- Frame of a rotary hammer: carries spindle, crank and rotation drive, and holds their grease.
- Datum: x back from the tool's nose, z up from the spindle axis.
- Front cover: x 116, 69 mm spigot, four M5 at y, z ±27.6.
- Spindle's rear bearing: 47 × 9, front x 266, outer ring slides.
- Lock ring: 66.4 mm, four keys to 70.4, rear face x 193.5. Keyed 66 mm selector sleeve slides behind it.
- Crank bearing: 35 × 11, x 323, underside z −29; 2.9 kN. Retainer under it: two M4 at y ±23.
- Needle bearing: 26 × 10, x 253, underside z −44; 5.2 kN.
- Gears below them: 52 and 72 mm.
- Bottom plate: z −58, M5 at (215.5, ±22), (264, ±42.5), (338, ±35), two 7 mm locating sleeves.
- Selector cam: 24 mm, left side, x 245.5.
- Crank cover: z 24, M4 at (309, −34), (337, 34).
- Rear handle: M5 at x 347, y ±30, z −2.
- Side handle: grips 80.5 mm, x 139.5 to 159.5; 56 N m.
- Two side shrouds: screwed together through 4 mm lugs at y 0, (x, z) (196, −48) and (277, 36.5); each has a 23 mm strap that runs under the side handle.
- 20,000 a year.

Bearing loads of several kilonewtons, a grease-tight box and 20,000 a year point to die-cast aluminium A380. I make it one casting: a tube round the spindle, a tower over the crank and a case open at the bottom.

Both drive bearings are pressed in from that open side, so one set-up bores their seats and fixes the 70 mm between them. They are cast 0.4 to 0.8 mm small in diameter for boring, and the front and bottom joint faces carry 0.5 mm for facing.

The case walls are 3.5 mm. The tube's bore narrows rearward by 0.01 mm a side per millimetre, so that its core draws forward. Four grooves in it take the lock ring's keys. Three end at x 193.5 and form the ring's seat; the left one runs on for the selector sleeve.

The two locating sleeves sit round diagonally opposite screws, 135 mm apart, which keeps the bottom plate's angular error small. The side handle gets its own raised band on the tube.

CAD program (FreeCAD, mm):

```python
"""Gear housing."""

import math
import FreeCAD as App
import Part
from FreeCAD import Vector

DRAFT = 0.01  # least slope along a pull
MOTOR_X = 293
MODULE = 1
PINION_TEETH, CRANK_TEETH, CLUTCH_TEETH = 9, 51, 71
CRANK_X = MOTOR_X + MODULE * (PINION_TEETH + CRANK_TEETH) / 2
BEVEL_X = MOTOR_X - MODULE * (PINION_TEETH + CLUTCH_TEETH) / 2
REAR_BEARING = 266
CRANK_BEARING = -29
BEVEL_BEARING = -44
FIT = 0.01  # step of the bearing fits: the 35 mm seat is two steps under size, the 26 mm seat three under, the sliding 47 mm seat two over
KNOB_X = 245.5
ECCENTRIC = 7
CAM = [(35.2, 11.5), (35.7, 11.95), (42.3, 11.95), (42.3, 6), (50, 6)]
CAM_PIN_D = 5
LOCK_SEAT = 193.5
SELECTOR_END = KNOB_X + ECCENTRIC - CAM_PIN_D / 2
FACE_X = 116
BARREL_D = 81
BARREL_FULL = 0.8
CLAMP_D = 80.5
FRONT_SCREWS = [(y, z) for y in (-27.6, 27.6) for z in (-27.6, 27.6)]
TUBE_R, TUBE_BORE, TUBE_GROOVE, TUBE_END, SPIGOT_D, SPIGOT_END = 38.5, 34.25, 36.4, 264, 69, 120
TOWER_R, CHAMBER_R, TOWER_TOP, TOWER_FLOOR, CASE_R, CASE_WALL, CASE_TOP, SPLIT = 33.5, 29.5, 24, -15, 40.5, 3.5, -34, -58
FACING, SEAT_STOCK = 0.5, 0.4  # left on the castings for machining
PLATE_SCREWS = [(x, s * y) for x, y in ((215.5, 22), (264, 42.5), (338, 35)) for s in (-1, 1)]
CASE_DOWELS = PLATE_SCREWS[::5]
DOWEL_D = 7
DOWEL_DEPTHS = (3, 2.5, 4)
CASE_SEATS = [(BEVEL_X, BEVEL_BEARING, 26 - 3 * FIT, 10), (CRANK_X, CRANK_BEARING, 35 - 2 * FIT, 11)]  # x, mouth, diameter, depth: HK2010 and 6202
COVER_SCREWS = [(-14, -34), (14, 34)]
RETAINER_SCREWS = [(0, -23), (0, 23)]
SHROUD_X = 160
SHROUD_SCREWS = [(196, -48), (277, 36.5)]
LUG_T = 4
STRAP_W = 23
BASE_SCREWS = [(347, 30, -2), (355, 31, -200)]  # face, y, z
SIDE_X = 149.5
JAW_W = 20
PITCH = {4: 0.7, 5: 0.8, 8: 1.25}


def outline(points):
    """A closed wire of straight lines."""
    return Part.Wire([Part.makeLine(a, b) for a, b in zip(points, points[1:] + points[:1])])


def spun(points):
    """A ring or disc about X from its section, given as (station, radius)."""
    section = Part.Face(outline([Vector(x, 0, r) for x, r in points]))
    body = section.revolve(Vector(0, 0, 0), Vector(1, 0, 0), 360)
    return body.rotated(Vector(0, 0, 0), Vector(1, 0, 0), -30)  # keeps the seam off the parting planes


def turned(contour):
    """A shaft from its outer contour."""
    return spun([(contour[0][0], 0), *contour, (contour[-1][0], 0)])


def post(start, end, d, d_end=None):
    """A cylinder, or a cone, between two points."""
    start = Vector(start)
    way = Vector(end) - start
    if d_end:
        return Part.makeCone(d / 2, d_end / 2, way.Length, start, way)
    return Part.makeCylinder(d / 2, way.Length, start, way)


def along_x(x0, x1, d, d_end=None, y=0, z=0):
    return post((x0, y, z), (x1, y, z), d, d_end)


def along_y(y0, y1, d, d_end=None, x=0, z=0):
    return post((x, y0, z), (x, y1, z), d, d_end)


def along_z(z0, z1, d, d_end=None, x=0, y=0):
    return post((x, y, z0), (x, y, z1), d, d_end)


def block(xs, ys, zs):
    return Part.makeBox(xs[1] - xs[0], ys[1] - ys[0], zs[1] - zs[0], Vector(xs[0], ys[0], zs[0]))


def rectangle(x, y, z, radius=0):
    """A rectangle about Z from its half sides, with round corners if a radius is given."""
    u, v = x - radius, y - radius
    corners = [Vector(u, v, z), Vector(-u, v, z), Vector(-u, -v, z), Vector(u, -v, z)]
    if not radius:
        return outline(corners)
    arcs = [Part.makeCircle(radius, c, Vector(0, 0, 1), 90 * k, 90 * k + 90) for k, c in enumerate(corners)]
    edges = []
    for arc, following in zip(arcs, arcs[1:] + arcs[:1]):
        edges += [arc, Part.makeLine(arc.Vertexes[-1].Point, following.Vertexes[0].Point)]
    return Part.Wire(edges)


def tapered(start, end, size, slope=DRAFT, radius=0):
    """A block of that section at start, which narrows toward end by slope a side."""
    start = Vector(start)
    way = Vector(end) - start
    sections = []
    for height in (0, way.Length):
        less = slope * height
        sections.append(rectangle(size[0] / 2 - less, size[1] / 2 - less, height, radius - less if radius else 0))
    body = Part.makeLoft(sections, True, True)
    way.normalize()
    across = Vector(0, 1, 0) if way.x else Vector(1, 0, 0)
    body.Placement = App.Placement(start, App.Rotation(across, way.cross(across), way, "ZXY"))
    return body


def barrel(x0, x1, wall=0):
    """A body along X of four arcs, which lean a little from each parting line."""
    r, k = BARREL_D / 2 - wall, BARREL_FULL
    arc = [(0, r), (k * r, r - 2 * DRAFT * k * r), (r - 1.5 * DRAFT * k * r, k * r), (r, 0)]
    edges = []
    for sy, sz, step in ((1, 1, 1), (1, -1, -1), (-1, -1, 1), (-1, 1, -1)):
        curve = Part.BezierCurve()
        curve.setPoles([Vector(x0, sy * y, sz * z) for y, z in arc[::step]])
        edges.append(curve.toShape())
    return Part.Face(Part.Wire(edges)).extrude(Vector(x1 - x0, 0, 0))


def case_plan(z, less=0):
    """The outline of the gear case, round clutch gear and crank gear."""
    r0, r1 = CASE_R - less, TOWER_R - less
    turn = math.acos((r0 - r1) / (CRANK_X - BEVEL_X))
    front = [Vector(BEVEL_X + r0 * math.cos(a), r0 * math.sin(a), z) for a in (turn, math.pi, -turn)]
    rear = [Vector(CRANK_X + r1 * math.cos(a), r1 * math.sin(a), z) for a in (-turn, 0, turn)]
    return Part.Wire([
        Part.Arc(*front).toShape(),
        Part.LineSegment(front[2], rear[0]).toShape(),
        Part.Arc(*rear).toShape(),
        Part.LineSegment(rear[2], front[0]).toShape(),
    ])


def case(z0, z1, less=0, less_end=0):
    return Part.makeLoft([case_plan(z0, less), case_plan(z1, less_end)], True, True)


def tapped(at, way, d, depth):
    """A blind thread, with its drilled lead."""
    at, way = Vector(at), Vector(way)
    return post(at, at + way * depth, d).fuse(post(at, at + way * (depth + 3 * PITCH[d]), d - PITCH[d]))


def tube_r(x, r=TUBE_BORE):
    """The drafted bore of the gear housing at a station."""
    return r - DRAFT * (x - FACE_X)


def dowel_seats(points, face, depth):
    """Reamed seats for the dowel sleeves, with their drilled leads."""
    return [along_z(face, face + depth + math.copysign(lead, depth), DOWEL_D - 0.4 * lead, x=x, y=y) for x, y in points for lead in (0, 0.5)]


def tube_core():
    """The gear housing's bore as cast, with grooves for selector sleeve and lock ring."""
    start, seat = FACE_X - 1, 23.5 - SEAT_STOCK
    bore = spun([
        (start, 0), (start, tube_r(start)), (TUBE_END, tube_r(TUBE_END)), (TUBE_END, 24.5),
        (REAR_BEARING, seat + 0.2), (REAR_BEARING + 9, seat), (REAR_BEARING + 9, 20.5),
        (CRANK_X - 34, 20), (CRANK_X - 34, 0),
    ])
    rod_way = tapered((CRANK_X - 34, 0, 3.2), (CRANK_X - 21, 0, 3.2), (36.5, 28.6), 0.02, 13)
    grooves = []
    for k, end in enumerate((SELECTOR_END + 8, LOCK_SEAT, LOCK_SEAT, LOCK_SEAT)):
        groove = along_x(start, end, *(2 * tube_r(x, TUBE_GROOVE) for x in (start, end)))
        groove = groove.common(tapered((start, -34, 0), (end, -34, 0), (16, 22.6)))
        grooves.append(groove.rotated(Vector(0, 0, 0), Vector(1, 0, 0), 90 * k))
    return bore.fuse([rod_way, *grooves])


def tower_core():
    chamber = along_z(TOWER_FLOOR, TOWER_TOP, 2 * CHAMBER_R - 1, 2 * CHAMBER_R + 0.4, x=CRANK_X)
    return chamber.fuse(along_z(TOWER_TOP - 2.7, TOWER_TOP, 62.1, 62.3, x=CRANK_X))


def case_core():
    roof = TOWER_FLOOR - 4
    room = case(SPLIT - FACING, CASE_TOP - 3.8, CASE_WALL, CASE_WALL + 0.4).fuse(along_z(CASE_TOP - 4, roof, 58.6, 57.8, x=CRANK_X))
    bosses = [
        along_z(BEVEL_BEARING, CASE_TOP - 3, 35, 35.4, x=BEVEL_X),
        along_z(CRANK_BEARING, roof + 1, 42, 42.6, x=CRANK_X),
        tapered((CRANK_X, 0, roof + 1), (CRANK_X, 0, CRANK_BEARING), (9.6, 62), 0.02),
    ]
    seats = [along_z(z, z + depth, d - SEAT_STOCK, d - 2 * SEAT_STOCK, x=x) for x, z, d, depth in CASE_SEATS]
    leads = [along_z(SPLIT - FACING, SPLIT + 11, 3.8, 3.3, x, y) for x, y in PLATE_SCREWS]
    return room.cut(bosses).fuse([
        *seats,
        *leads,
        along_z(BEVEL_BEARING + 10, -28, 23, 22.6, x=BEVEL_X),
        along_z(CRANK_BEARING + 11, TOWER_FLOOR + 1, 29.3, 29, x=CRANK_X),
    ])


def clamp_seat():
    """The band that the side handle's jaws grip, with a channel on each side for a shroud's strap."""
    a, b = SIDE_X - JAW_W / 2 + 0.1, SIDE_X + JAW_W / 2 - 0.1
    band = turned([(a, TUBE_R - 0.5), (a + 0.8, CLAMP_D / 2), (b - 0.8, CLAMP_D / 2), (b, TUBE_R - 0.5)])
    return band.cut([tapered((SIDE_X, s * 45, 0), (SIDE_X, s * 30, 0), (30, STRAP_W + 2), 0.05) for s in (-1, 1)])


def gear_casting():
    nose, foot, (face, base_y, base_z) = FACE_X - FACING, SPLIT - FACING, BASE_SCREWS[0]
    gable = [(-60, -90), (60, -90), (60, CASE_TOP - 1.2), (0, CASE_TOP), (-60, CASE_TOP - 1.2)]
    roof = Part.Face(outline([Vector(200, y, z) for y, z in gable])).extrude(Vector(200, 0, 0))
    casting = barrel(nose, 138, 2.1).common(spun([(nose, 0), (nose, 46), (130, 46), (137, 37), (137, 0)]))
    casting = casting.fuse(turned([
        (133, TUBE_R - 1), (135, TUBE_R), (SHROUD_X + 2, TUBE_R), (SHROUD_X + 4, TUBE_R - 0.3),
        (TUBE_END + 1, 37.4), (TUBE_END + 4, 34), (TUBE_END + 6, 27), (TUBE_END + 13, 27),
        (TUBE_END + 16, 24.5), (CRANK_X - 15, 24.5),
    ]))
    casting = casting.cut(along_z(TOWER_TOP, 30, 70, 71, x=CRANK_X))
    casting = casting.fuse([
        case(foot, CASE_TOP).common(roof),
        along_z(foot, TOWER_TOP, 2 * TOWER_R - 0.4, x=CRANK_X),
        along_y(-33, -CAM[2][0], 32, 31.4, x=KNOB_X),
    ])
    lugs = [
        tapered((x, 0, z - math.copysign(5, z)), (x, s * LUG_T / 2, z - math.copysign(5, z)), (10, 19), 0.03, 4.5)
        for x, z in SHROUD_SCREWS
        for s in (-1, 1)
    ]
    casting = casting.fuse([clamp_seat(), *lugs])
    casting = casting.cut([along_y(-LUG_T / 2, LUG_T / 2, 4, x=x, z=z) for x, z in SHROUD_SCREWS])
    for x, y in PLATE_SCREWS:
        boss = tapered((x, 0, SPLIT + 4), (x, y + math.copysign(5, y), SPLIT + 4), (12, 14), 0.02, 2)
        casting = casting.fuse(boss.common(block((200, 400), (-60, 60), (foot, 0))))
    for x, y in COVER_SCREWS:
        boss = tapered((CRANK_X + x, y * 0.7, TOWER_TOP - 6), (CRANK_X + x, y + math.copysign(4.5, y), TOWER_TOP - 6), (9.6, 19), 0.02, 2)
        casting = casting.fuse(boss.common(block((200, 400), (-60, 60), (0, TOWER_TOP))))
    for s in (-1, 1):
        boss = tapered((face - 7, s * 15, base_z), (face - 7, s * (base_y + 4.7), base_z), (20, 9.8), 0.02, 2)
        casting = casting.fuse(boss.common(block((200, face), (-60, 60), (-20, 20))))
    return casting.cut([tube_core(), tower_core(), case_core(), along_y(-43, -31, 24 - SEAT_STOCK, 24 - 2 * SEAT_STOCK, x=KNOB_X)])


face, base_y, base_z = BASE_SCREWS[0]
housing = gear_casting().common(block((FACE_X, 400), (-60, 60), (SPLIT, 60)))
housing = housing.cut([
    along_x(FACE_X, SPIGOT_END + 1, SPIGOT_D),
    along_x(TUBE_END, REAR_BEARING + 9, 47 + 2 * FIT),
    along_y(-45, -31, 24, x=KNOB_X),
])
housing = housing.cut([along_z(z, z + depth, d, x=x) for x, z, d, depth in CASE_SEATS])
housing = housing.cut([
    *(tapped((FACE_X, y, z), (1, 0, 0), 5, 12) for y, z in FRONT_SCREWS),
    *(along_z(SPLIT, SPLIT + 12, 5, x=x, y=y) for x, y in PLATE_SCREWS),
])
housing = housing.cut([
    *(tapped((CRANK_X + x, y, TOWER_TOP), (0, 0, -1), 4, 10.5) for x, y in COVER_SCREWS),
    *(tapped((CRANK_X + x, y, CRANK_BEARING), (0, 0, 1), 4, 9.5) for x, y in RETAINER_SCREWS),
])
housing = housing.cut([
    *(tapped((face, s * base_y, base_z), (-1, 0, 0), 5, 10.5) for s in (-1, 1)),
    *dowel_seats(CASE_DOWELS, SPLIT, DOWEL_DEPTHS[0]),
])

result = housing.removeSplitter()
Part.show(result)
```
